A small gearmotor stands upright on a worm housing, and this part joins them. Zero is the housing's top face, on the worm's axis.

The top face offers 20.5 mm to one side in x and 22 mm each way in y, with M3 threads at (±16.5, ±18). The worm is 16 mm across and stands 3 mm out of the housing. The motor's face lies at height 10. It has a 19 mm pilot, 2 mm high, and four M3 threads at (±9.2, ±9.2), 7.5 mm deep. A round cover, 41 mm outside and 37.5 mm inside, goes over the motor and needs a seat and something to screw to. The motor's leads come down at (-6, 16.4) and need a 4.5 mm passage.

The motor must follow the worm when that is shifted by up to 0.3 mm. It weighs 0.22 kg. Yearly number: 200.

Two outlines meet here: a rectangular housing and a round cover. I mill both from one piece of 6061, a 41 × 44 mm plate 4 mm thick with a round spigot rising to 10 mm.

The spigot is 37.4 mm, so the cover slips over it and rests on the plate. Two M3 threads in its side hold the cover. The motor's pilot sits in a 19 mm bore, 2.5 mm deep, and below that a 17 mm bore clears the worm.

The motor screws come from beneath with their heads sunk 4 mm. This leaves 6 mm under the head, so M3 × 12 screws reach 6 mm into the motor. It follows that the motor is fitted to the flange first. The corner holes lie outside the cover and are 3.6 mm, which gives the 0.3 mm of shift. The lead passage cuts into the spigot's edge, beside the motor.

The model, in build123d:

```python
"""Motor flange."""

from build123d import *

UP = (0, 0, 1)
DOWN = (0, 0, -1)
NX = (-1, 0, 0)
NY = (0, -1, 0)
SIDES = (-1, 1)
BASE = (Align.CENTER, Align.CENTER, Align.MIN)
PITCH = {3: 0.5, 4: 0.7, 5: 0.8, 6: 1, 8: 1.25, 10: 1.5, 12: 1.5}  # M12 is the fine thread of a cable gland
CLEAR = {3: 3.4, 4: 4.5, 5: 5.5, 6: 6.6, 8: 9}
CBORE = {3: 6, 4: 8, 5: 9.5, 6: 11}
LEAD_IN = 0.5
MOTOR_FACE = 37
MOTOR_PILOT = 19
MOTOR_BOLTS = [(a * 9.2, b * 9.2) for a in SIDES for b in SIDES]
HOUSING_Y = 22
HOUSING_Z = 27
FLANGE_SCREWS = [(a * 16.5, b * 18) for a in SIDES for b in SIDES]
COVER_D = 41
COVER_Z = HOUSING_Z + 4
MESH_FLOAT = 0.3
LEAD_WAY = (-6, 16.4)
LEAD_HOLE = 4.5


def frame(origin, z=UP, x=None):
    """A place with its z, and if need be its x, along the given ways."""
    return Plane(origin, x_dir=x, z_dir=z).location


def outline(*corners, on=Plane.XY):
    """A sketch through corners (a, b); a third number is a radius there, or a chamfer if it is negative."""
    if sum(p[0] * q[1] - p[1] * q[0] for p, q in zip(corners, corners[1:] + corners[:1])) < 0:
        corners = corners[::-1]
    with BuildSketch(on) as sketch:
        Polygon(*[c[:2] for c in corners], align=None)
        for a, b, size in (c for c in corners if len(c) == 3):
            corner = sketch.vertices().sort_by_distance((a, b, 0))[0]
            fillet(corner, size) if size > 0 else chamfer(corner, -size)
    return sketch.sketch


def oblong(a0, a1, b0, b1, r=0, on=Plane.XY):
    return outline(*[(a, b, r) if r else (a, b) for a, b in ((a0, b0), (a1, b0), (a1, b1), (a0, b1))], on=on)


def rod(points, way, d, length, mode=Mode.ADD):
    with Locations(*[frame(p, way) for p in points]):
        Cylinder(d / 2, length, align=BASE, mode=mode)


def cone(points, way, d0, d1, length):
    with Locations(*[frame(p, way) for p in points]):
        Cone(d0 / 2, d1 / 2, length, align=BASE, mode=Mode.SUBTRACT)


def deeper(points, way, depth):
    return [Vector(p) + Vector(way) * depth for p in points]


def drilled(points, way, d, depth, blind=False):
    rod(points, way, d, depth, Mode.SUBTRACT)
    if blind:
        cone(deeper(points, way, depth), way, d, 0, 0.3 * d)


def tapped(points, way, d, depth, blind=False):
    rod(points, way, d, depth, Mode.SUBTRACT)
    if blind:
        core, further = d - PITCH[d], depth + 3 * PITCH[d]
        rod(points, way, core, further, Mode.SUBTRACT)
        cone(deeper(points, way, further), way, core, 0, 0.3 * core)


def sunk(points, way, d, depth):
    """A flat-bottomed recess for a head or a flange."""
    rod(points, way, d, depth, Mode.SUBTRACT)


def seat(points, way, d, depth):
    """A bored H7 seat with a lead-in."""
    rod(points, way, d, depth, Mode.SUBTRACT)
    cone(points, way, d + 2 * LEAD_IN, d, LEAD_IN)


def counterbored(points, way, screw, depth, head):
    drilled(points, way, CLEAR[screw], depth)
    sunk(points, way, CBORE[screw], head)


top, spigot = MOTOR_FACE - HOUSING_Z, COVER_D / 2 - 1.8
with BuildPart() as part:
    extrude(oblong(-COVER_D / 2, COVER_D / 2, -HOUSING_Y, HOUSING_Y, 1), COVER_Z - HOUSING_Z)
    Cylinder(spigot, top, align=BASE)
    drilled([(0, 0, top)], DOWN, 17, top)
    seat([(0, 0, top)], DOWN, MOTOR_PILOT, 2.5)
    drilled([(*LEAD_WAY, top)], DOWN, LEAD_HOLE, top)
    counterbored([(a, b, 0) for a, b in MOTOR_BOLTS], UP, 3, top, 4)
    drilled([(a, b, COVER_Z - HOUSING_Z) for a, b in FLANGE_SCREWS], DOWN, 3 + 2 * MESH_FLOAT, COVER_Z - HOUSING_Z)
    tapped([(spigot, 0, top - 3)], NX, 3, 4, blind=True)
    tapped([(0, spigot, top - 3)], NY, 3, 4, blind=True)

result = part.part
```
